An M4 x 40 screw holds each removable outer wing against its tail boom and needs a seat inside the wing, 120 a year. Take as datum the point where its axis enters the boom's flat side: the axis falls away from the boom at 30 degrees to a slot in the wing's lower skin, whose inside lies about 21 mm below the datum, and the lock nut fills 12 to 17 mm along the axis inside the boom. A 6 mm plywood rib stands 0.75 mm off the boom at the datum's height and leans 1.2 degrees, its top away from the boom, with an upright slot of 16.25 x 12.25 mm round the axis; the screw has a 9 mm washer, other tubes carry the wing's bending, and the outward pull in flight is under 10 N.

The screw's own pull is the main load, and it runs at 30 degrees to everything round it. Sintered PA12 gives the slanted bores and the square faces in one piece, without tools.

A 16 x 12 mm spigot passes through the rib and bears on the boom, so tightening is meant to squeeze nylon and not the rib's bond. Half the screw's pull acts upward along the boom's side, though, and what friction doesn't hold there goes into the rib through its bond and slot. A flange of 22 x 26 mm is bonded behind the rib; its face leans with the rib, which leaves it 3.2 mm thick at the top and 3.8 mm at the bottom.

The lean also sets the spigot's length. The flange begins 6.6 mm from the boom at the spigot's lower edge and 6.9 mm at its upper edge. A spigot that ended at 6.7 mm would be joined only in its lower third, with a slit of up to 0.2 mm open above it, and the screw's pull would tip the flange against the rib's bond. So the spigot runs on to 7.5 mm from the boom, which joins it over its whole height. The rib's slot is centred on the screw's axis 3.16 mm from the boom, and so is the spigot: centred halfway along its own length it would sit 0.35 mm lower, and the slot leaves it only 0.125 mm.

The washer seats 20 mm along the axis. With 0.8 mm of washer the screw's end lies 19.2 mm inside the boom, 2.2 mm past the nut. Below the seat a 9.5 mm well in a 14 mm boss leads screw and key in from below.

The foot is cut flat and does not follow the skin's curve. That keeps the part symmetrical, so one kind serves both wings.

CAD program (CadQuery, mm):

```python
"""Retainer. Bonded behind the root rib. Its spigot bears on the boom, and its well leads the bolt in from the wing's underside."""

import math
import cadquery as cq

SEAM = 0.16  # between two shells
BOND, SKIN_BOND = 0.06, 0.14  # round a tab or tube; under a formed skin
THICK_PLY = 6
CLEAR = {2.2: 2.4, 3: 3.4, 4: 4.5, 5: 5.5}  # screw: clearance hole
SPAN, TIP_CAP = 3000, 50
ROOT_CHORD, SWEEP, DROOP = 385, 100, 1.2
TIP_CHORD = ROOT_CHORD - SWEEP
SKIN, TRAILING = 1, 2  # wall of the skins, thickness of a trailing edge
BOOM_X, BOOM_WIDTH = 372, 40
WING_HINGE = 295
ROOT_FACE = BOOM_X + BOOM_WIDTH / 2
OUTER_ROOT = ROOT_FACE + SEAM
# root, tip, sweep, root chord, tip chord, thickness, camber, top end, bottom end
OUTER = (OUTER_ROOT, SPAN / 2 - TIP_CAP, SWEEP, ROOT_CHORD, TIP_CHORD, 0.15, 0.04, WING_HINGE - 2, WING_HINGE - 9)
ROOT_BOLT, ROOT_BOLT_RISE = (205, 12), 30  # y and z where the outer wing's bolt enters the boom; it rises so steeply from the wing's underside
ROOT_SEAT = 20
ROOT_WELL = 9.5
ROOT_BOSS = 14
ROOT_SPIGOT = (16, 12)
ROOT_FLANGE = (22, 26, 4)

# The left outer wing, seen from where its bolt enters the boom
PANEL = (
    cq.Location((OUTER_ROOT - ROOT_FACE, -ROOT_BOLT[0], -16 - ROOT_BOLT[1]))
    * cq.Location((0, 0, 0), (0, 1, 0), DROOP)
    * cq.Location((-OUTER_ROOT, 0, 16))
)
RISE = math.radians(ROOT_BOLT_RISE)
BOLT_WAY = (math.cos(RISE), 0, -math.sin(RISE))  # the way from the boom to the bolt's head
ROOT_AXIS = cq.Plane(origin=(0, 0, 0), xDir=(0, 1, 0), normal=BOLT_WAY)


def foil(chord, thick, camber, t, side, inset=0.0):
    """A point of a four-digit NACA section, t squared along its chord, on the top (side 1) or the bottom (-1)."""
    def outside(t):
        u = t * t
        half = 5 * thick * chord * (0.2969 * t - 0.126 * u - 0.3516 * u**2 + 0.2843 * u**3 - 0.1036 * u**4) + TRAILING / 2 * u
        mean = camber * chord * (1 - ((u - 0.4) / (0.4 if u < 0.4 else 0.6)) ** 2)
        return cq.Vector(chord * u, mean + side * half, 0)

    along = (outside(t + 1e-4) - outside(t - 1e-4)).normalized()
    return outside(t) + cq.Vector(along.y, -along.x, 0) * (side * inset)


def panel_point(panel, x, t, side, inset=0.0):
    """A point of a panel's skin at x, from the leading edge (t = 0) to the skin's rear edge (t = 1)."""
    root_x, tip_x, sweep, root_chord, tip_chord, thick, camber, top_end, bottom_end = panel
    end = top_end if side > 0 else bottom_end
    root, tip = (foil(chord, thick, camber, t * math.sqrt((end - lead) / chord), side, inset) + cq.Vector(lead, 0, 0)
                 for lead, chord in ((0, root_chord), (sweep, tip_chord)))
    at = root + (tip - root) * ((x - root_x) / (tip_x - root_x))
    return cq.Vector(x, at.x, at.y + side * SEAM / 2)


def panel_height(panel, x, y, side, inset=0.0):
    """Height of a panel's skin at x and y."""
    t = 0.7
    for _ in range(6):
        here, on = panel_point(panel, x, t, side, inset), panel_point(panel, x, t + 1e-3, side, inset)
        t += (y - here.y) * 1e-3 / (on.y - here.y)
    return here.z


def root_bolt_height(x):
    """Height of the bolt's axis so far from the boom."""
    return -x * math.tan(RISE)


def root_slot():
    """The middle of the opening in the outer wing's lower skin through which its bolt goes in."""
    to_panel = PANEL ** -1
    start = cq.Vector(*to_panel.toTuple()[0])
    way = cq.Vector(*(to_panel * cq.Location(BOLT_WAY)).toTuple()[0]) - start
    at = start
    for _ in range(3):
        at = start + way * ((panel_height(OUTER, at.x, at.y, -1, SKIN / 2) - start.z) / way.z)
    return at


face, slot = OUTER_ROOT + THICK_PLY + BOND, root_slot()
floor = max(panel_height(OUTER, slot.x + dx, slot.y + ROOT_BOSS / 2, -1, SKIN + SKIN_BOND) for dx in (ROOT_BOSS, -ROOT_BOSS))

width, height, thick = ROOT_FLANGE
reach = face - ROOT_FACE
middle = OUTER_ROOT + THICK_PLY / 2 - ROOT_FACE

plywood = cq.Workplane("XY").box(face, 4000, 4000, centered=(False, True, True)).val().moved(PANEL)
underside = (
    cq.Workplane("XY", origin=(0, 0, -100))
    .box(4000, 4000, floor + 100, centered=(True, True, False))
    .val()
    .moved(PANEL)
)

boss = cq.Workplane(ROOT_AXIS).circle(ROOT_BOSS / 2).extrude(70)
flange = (
    cq.Workplane("YZ", origin=(reach - 1, 0, root_bolt_height(reach)))
    .rect(width, height)
    .extrude(thick + 1)
    .edges("|X")
    .fillet(4)
)
# The spigot runs on into the flange, whose face leans with the rib
spigot = (
    cq.Workplane("YZ", origin=(0, 0, root_bolt_height(middle)))
    .slot2D(*ROOT_SPIGOT, 90)
    .extrude(reach + 1.3)
)
bore = cq.Workplane(ROOT_AXIS).circle(CLEAR[4] / 2).extrude(80, both=True)
well = cq.Workplane(ROOT_AXIS).workplane(offset=ROOT_SEAT).circle(ROOT_WELL / 2).extrude(80 - ROOT_SEAT)

result = boss.union(flange).cut(plywood).union(spigot).cut(bore).cut(underside).cut(well)
```
